The conical shell of a greenhouse robot, 3 mm thick, about 245 mm in radius and leaning 5.3 degrees, has an opening 143 mm wide and 70 high that needs a surround from within. Seen from outside and measured from the opening's centre, a hand-opened door flush with the shell fills the left 80 mm; it turns on a 2 x 60 mm pin, 67.8 mm left and 1.5 mm outside the surface, and its knuckles leave a gap of 8.6 mm at mid-height and end 24.7 mm above and below the centre. A 5 x 2 mm magnet in the door sits 1.5 mm left of centre. A 16 mm spray nozzle comes through about 40 mm right of centre, turned 9.5 degrees from the opening's axis, and its mount begins 25 mm behind the surface. Behind the door a 40 mm filler neck must stay reachable, and spray must not get into the shell. Five a year.

The surround follows a cone, carries a hinge and holds a pocket against spray, all for five a year. Printing it in PA12 joins these in one piece without a tool.

A 4 mm thick border follows the shell's inside and overlaps the opening by 10 mm all round, as a bonding land. On the door's side it also reaches 4 mm inward above and below, as the door's stop. The hole left is about 54 x 62 mm, enough for the filler cap and fingers.

Three 8 mm lugs carry the pin outside the surface, so that the opened door swings clear of the shell. A 12 mm mullion holds the matching magnet. The door overlaps the window by 4 mm, as a lip for a finger.

Round the nozzle is a well, 13 mm deep with 2 mm walls. Its back has a 19 mm hole, which leaves 1.5 mm round the nozzle. Left open, that gap would keep most spray out, and most is not enough. So a ring of soft closed-pore foam, 12 mm in bore, 30 mm outside and 3 mm thick, is stuck to the well's back round the hole, from outside, before the nozzle goes in. The nozzle is screwed in wet, so that it turns in the foam without pulling it loose. The ring grips the nozzle by 2 mm all round, and so still touches it everywhere when the shell sits 1.5 mm off centre.

CAD program (FreeCAD, mm):

```python
"""Hatch frame. Bonded behind the opening: the door's stop, the mullion for the catch, the hinge's three lugs, and the window's well.

The origin lies on the cone's axis, level with the opening's centre. The opening faces -y, and z is up.
"""

import math
import FreeCAD as App
import Part
from FreeCAD import Vector


def cos(angle):
    return math.cos(math.radians(angle))


wall = 3
ledge_z = 302
shoulder_z = 692
cone_bottom_r = 259
cone_top_r = 223
hatch_azimuth = 18.5
hatch_z = 451
hatch_w = 143
hatch_h = 70
door_w = 80
door_gap = 0.7
knuckle_d, lug_h, lug_pitch, hinge_pin_d, hinge_pin_l = 6, 8, 29, 2, 60
hinge_lift = 1.5  # the pin lies above the wall, so that the open door rests on the cone well clear of its knuckles
frame_border, door_stop, mullion_w, door_lip = 10, 4, 12, 4  # a finger lifts the door by its lip
magnet_d, magnet_h = 5, 2
well_depth, well_t = 15, 2  # the window's black well keeps spray out of the shell; a foam ring stuck to its back closes the gap round the nozzle
nozzle_azimuth = 28
nozzle_d = 16
nozzle_seat_r = 220
bay_opening_h = 210

X, Z = Vector(1, 0, 0), Vector(0, 0, 1)


def cone_r(z):
    return cone_bottom_r + (cone_top_r - cone_bottom_r) * (z - ledge_z) / (shoulder_z - ledge_z)


def hatch_point(x, z):
    """A point of the cone's outside, in the hatch's coordinates."""
    return Vector(x, -math.sqrt(cone_r(hatch_z + z) ** 2 - x**2), z)


hinge_x = -hatch_w / 2 + door_gap + knuckle_d / 2
door_edge_x = -hatch_w / 2 + door_w
hinge_place = App.Placement(
    hatch_point(hinge_x, 0) * (1 + hinge_lift / cone_r(hatch_z)),
    App.Rotation(Z, hatch_point(hinge_x, hatch_h / 2) - hatch_point(hinge_x, -hatch_h / 2)),
)  # z runs along the pin, y points inward
cone_slope = math.degrees(math.atan((cone_bottom_r - cone_top_r) / (shoulder_z - ledge_z)))
magnet_place = App.Placement(
    hatch_point(door_edge_x - door_lip - mullion_w / 2, 0), App.Rotation(X, 90 - cone_slope)
) * App.Placement(Vector(0, 0, -wall), App.Rotation())  # z points outward
nozzle_place = App.Placement(Vector(0, 0, 0), App.Rotation(Z, nozzle_azimuth - hatch_azimuth) * App.Rotation(X, 90))


def hole(diameter, low, high, place):
    """The room of a drilled hole, along the place's z."""
    return Part.makeCylinder(diameter / 2, high - low, Vector(0, 0, low)).transformed(place.toMatrix())


def cone_layer(outer, inner, z):
    """The layer between two depths under the cone's outside, about the height z."""
    outside, inside = [
        Part.makeCone(
            cone_r(z - bay_opening_h) - depth / cos(cone_slope),
            cone_r(z + bay_opening_h) - depth / cos(cone_slope),
            2 * bay_opening_h,
            Vector(0, 0, -bay_opening_h),
        )
        for depth in (outer, inner)
    ]
    return outside.cut(inside)


lug_zs = (-lug_pitch, 0, lug_pitch)


def block(x, width, height):
    """A block from the cone's axis out through the hatch, centred in height."""
    return Part.makeBox(width, cone_bottom_r, height, Vector(x, -cone_bottom_r, -height / 2))


def window_block(border, outer, inner):
    """The nozzle's window with a border, between two depths under the cone's outside."""
    window = block(door_edge_x - door_lip - border, hatch_w - door_w + door_lip + 2 * border, hatch_h + 2 * border)
    return window.common(cone_layer(outer, inner, hatch_z))


frame = block(-hatch_w / 2 - frame_border, hatch_w + 2 * frame_border, hatch_h + 2 * frame_border)
corners = [e for e in frame.Edges if e.BoundBox.YLength > cone_bottom_r / 2]
frame = frame.makeFillet(frame_border, corners)
frame = frame.cut(block(hinge_x + knuckle_d, door_edge_x - door_lip - mullion_w - hinge_x - knuckle_d, hatch_h - 2 * door_stop))
frame = frame.common(cone_layer(wall + 0.02, 2 * wall + 1, hatch_z))
frame = frame.fuse(window_block(well_t, 2 * wall, well_depth)).removeSplitter()
frame = frame.cut(window_block(0, 0, well_depth - well_t))
frame = frame.cut(hole(nozzle_d + 3, nozzle_seat_r, cone_bottom_r, nozzle_place))
frame = frame.cut(hole(2 * (hinge_lift + wall + door_gap), -hatch_h / 2 - 1, hatch_h / 2 + 1, hinge_place))  # room for the door's heel
for z in lug_zs:
    knuckle = Part.makeCylinder(knuckle_d / 2, lug_h, Vector(0, 0, z - lug_h / 2))
    foot = Part.makeBox(knuckle_d - 1, 2 * wall + hinge_lift, lug_h, Vector(-(knuckle_d - 1) / 2, 0, z - lug_h / 2))
    lug = knuckle.fuse(foot).removeSplitter()
    frame = frame.fuse(lug.transformed(hinge_place.toMatrix())).removeSplitter()
frame = frame.cut(hole(hinge_pin_d + 0.3, -hinge_pin_l / 2, hatch_h / 2, hinge_place))
frame = frame.cut(hole(magnet_d + 0.3, -magnet_h - 0.05, 1, magnet_place))

result = frame.removeSplitter()
Part.show(result)
```
